A small 3 V motor drives a toy's gearbox through the gear described here. All distances are from the motor's front face, along its shaft.

The shaft is 2 mm thick, knurled, and ends at 11.8 mm. A bearing boss fills the first 1.6 mm.

The gear meets a crown wheel with 30 face teeth, module 0.5, whose axis crosses at 17.4 mm. The face teeth lie 7.3 to 8.5 mm from that axis. Seen from the motor's axis, their tips are 2.2 mm away and the floor between them 3.2 mm.

Needs:
- a reduction of 3:1
- 2,900 rpm at work; 2.8 mN m when the motor stalls
- no slip on the shaft, and no loose part to fix it
- low noise with one greasing
- 100,000 a year

A 3:1 reduction on 30 teeth means 10 teeth. At that number a standard tooth is cut away at its root, so I shift the profile out by 0.3 of the module. The tips are then topped to 6.1 mm across, which leaves 0.15 mm to the crown's floor.

The gear is 5 mm long and sits at the end of the shaft. It covers 5.6 to 10.6 mm from the crown's axis, so the face teeth stay within it with about 2 mm to spare at each end.

Acetal is quiet against the crown and moulds cleanly at this size. At stall a tooth carries 2.8/2.5 = 1.1 N.

The bore is 0.08 mm under the shaft's size and is pressed on, and the knurl bites. About 1 mm of plastic is left between bore and tooth roots. A small chamfer starts the press. Three gates on the end face fill the ring evenly and keep the teeth round.

CAD program (CadQuery, mm):

```python
"""Pinion. Z = 0 is its end toward the motor, 6.8 mm from the motor's front face; +Z runs to the shaft's tip."""

import math
import cadquery as cq

CROWN_MODULE = 0.5
PINION_TEETH = 10
SHIFT = 0.3
THINNING = 0.05
PINION_L = 5
PRESS = 0.08
MOTOR_SHAFT_D = 2


def gear_outline(teeth, module, addendum):
    """Involute teeth of 20 degrees, the first along +X; pinions are shifted out, wheels shifted in."""
    pressure, pitch, shift = math.radians(20), module * teeth / 2, SHIFT if teeth == PINION_TEETH else -SHIFT
    base, root, tip = pitch * math.cos(pressure), pitch - (1.25 - shift) * module, pitch + (addendum + shift) * module
    involute = lambda a: math.tan(a) - a
    half = lambda r: (math.pi / 2 + 2 * shift * math.tan(pressure) - THINNING / module) / teeth + involute(pressure) - involute(math.acos(min(base / r, 1)))

    def spot(k, r, side):
        angle = 2 * math.pi * k / teeth + side * half(r)
        return r * math.cos(angle), r * math.sin(angle)

    low = max(base, root + 0.1)
    middle = (low + tip) / 2
    outline = cq.Workplane("XY").moveTo(*spot(0, root, -1))
    for k in range(teeth):
        outline = (
            outline.lineTo(*spot(k, low, -1))
            .threePointArc(spot(k, middle, -1), spot(k, tip, -1))
            .lineTo(*spot(k, tip, 1))
            .threePointArc(spot(k, middle, 1), spot(k, low, 1))
            .lineTo(*spot(k, root, 1))
            .lineTo(*spot(k + 1, root, -1))
        )
    return outline.close()


result = (
    gear_outline(PINION_TEETH, CROWN_MODULE, 0.8)  # topped, to clear the crown's floor
    .extrude(PINION_L)
    .faces(">Z")
    .workplane(origin=(0, 0, PINION_L))
    .hole(MOTOR_SHAFT_D - PRESS)
    .faces("<Z")
    .edges(cq.selectors.NearestToPointSelector((0, 0, 0)))
    .chamfer(0.3)
)
```
